- A lift-out liquid tank rests by its two shoulders on a drone's deck. This part lies between shoulder and deck on each side.
- Datum: the middle one of three deck screws in a row, 32 mm apart fore and aft. Their heads are 7.6 mm across and 2.2 mm high.
- The deck strip reaches 26.5 mm inboard and 9.5 mm outboard of the screws, and its front edge lies 42 mm ahead of the datum.
- The tank's shoulder should sit 3 mm above the deck, clear of the heads. Its underside is lowest abreast of the datum and rises evenly by 0.8 mm to 40 mm fore and aft. Across, it is flat from the strip's inner edge to about the screws' line, then rounds upward.
- Load: about 100 N a side with a full tank at full thrust, with vibration.
- Spray chemicals, sunlight, and a tank change every few minutes.
- Made for 2,000 drones a year, two in each.

The pad sets the tank's height, spreads its weight and keeps the plastic off the screw heads. It is a flat shape of one thickness, so I die-cut it from 3 mm EPDM sheet, which stands weather and water-based sprays.

At 34 × 80 mm it fills the deck strip with 0.5 mm left inboard and 1.5 mm outboard. Three 9 mm holes clear the 7.6 mm heads, which end 0.8 mm below the pad's top.

About 2,500 mm² of rubber remains, but the shoulder meets its middle first. With a modulus of 3 MPa, 21 mm of width beside the middle hole and the shoulder's slope of 0.02, a sink of s mm carries 3 × 21 × s² / (0.02 × 3) N. So 100 N sinks the pad by 0.3 mm, over a band about 30 mm long, at 0.15 MPa on average. The heads stay clear by 0.5 mm. The corners have a 3 mm radius, and the pad is bonded to the deck so that it stays behind when the tank is lifted.

The model, in CadQuery:

```python
"""Tank pad. Drawn from the middle of its underside, which lies on the deck: +x points outboard, and the datum screw stands at x = 9, y = 0."""

import cadquery as cq

RAIL_X = 158
REAR_RAIL_SCREWS = (-2, 30, 62, 108, 128)
TANK_Y = 30
TANK_PAD = (34, 80, 3)
TANK_PAD_X = 149
PAD_CORNER = 3
TANK_PAD_HOLE = 9  # round the heads of the deck screws
TANK_PAD_HOLES = [(RAIL_X - TANK_PAD_X, y - TANK_Y) for y in REAR_RAIL_SCREWS[:3]]
size = TANK_PAD
holes = TANK_PAD_HOLES

result = (
    cq.Workplane("XY")
    .box(*size, centered=(True, True, False))
    .edges("|Z")
    .fillet(PAD_CORNER)
    .cut(cq.Workplane("XY").pushPoints(holes).circle(TANK_PAD_HOLE / 2).extrude(size[2]))
)
```
